If one pole of a two-pole breaker trips, the other must trip too. A bar joins their latches. Measure z from the middle of the first pole, in mm.

- First latch: through socket, bore 3.0, z -2 to 7.3. The bar must stay fixed in it.
- Second latch: the same bore, starting at z 15.8. It is fitted afterwards, without sight of the bar, and must not bind if the poles are slightly misaligned.
- Case walls: z 7.6 to 10.2, with a curved slot 4.6 wide.
- Motion: 35.6° about an axis 7.65 away.
- Load: 4 N across the bar at the second latch, in either direction.
- The bar bridges line and neutral, so it must insulate and resist flame.

100,000 are needed each year.

Because it bridges two live poles, the bar is moulded in flame-retardant glass-filled nylon. Three diameters give it three jobs.

The first end is 3.04 mm in diameter and 9.3 mm long, a light press fit in its 3.0 mm socket. A tapered lead starts it straight, and a shoulder sets its depth. The middle is 3.6 mm, leaving 0.5 mm on each side in the case slot.

The far end narrows to 2.5 mm and enters the second latch by 2.7 mm. Its 0.25 mm radial play absorbs misalignment, and the rounded end finds the socket during blind assembly. The price is a small lag before the second latch moves.

With 4 N acting about 10 mm beyond the first socket, bending stress in the 3.04 mm section at the shoulder is about 15 MPa. All the steps are plain rounds.

CAD program (FreeCAD, mm):

```python
"""Trip bar. Pressed up to its shoulder into one latch. Its thin end has 0.25 of play in the other, which it drags through the whole opening swing."""

import math

import FreeCAD as App
import Part
from FreeCAD import Vector

POLE = 17.8
POLE_SKIN = 1.3
ROOM = POLE / 2 - POLE_SKIN
SOCKET_BORE = 3
SOCKET_Z = (-2, ROOM - 0.3)
BAR_D = 3.6
BAR_END = 2.5

(low, top), shank, neck = SOCKET_Z, SOCKET_BORE / 2 + 0.02, POLE + SOCKET_Z[0] - 0.3
tip = neck + 3
rounding = 0.4

# Half section in the XZ plane, closed by the rounded corner of the thin end
corners = [(BAR_END / 2 - rounding, tip), (0, tip), (0, low), (shank - 0.3, low), (shank, low + 0.6), (shank, top),
           (BAR_D / 2, top), (BAR_D / 2, neck), (BAR_END / 2, neck), (BAR_END / 2, tip - rounding)]
points = [Vector(x, 0, z) for x, z in corners]
bulge = rounding * (1 - math.sqrt(0.5))
arc = Part.Arc(points[-1], Vector(BAR_END / 2 - bulge, 0, tip - bulge), points[0]).toShape()
profile = Part.Face(Part.Wire(Part.makePolygon(points).Edges + [arc]))

result = profile.revolve(Vector(0, 0, 0), Vector(0, 0, 1), 360)
Part.show(result)
```
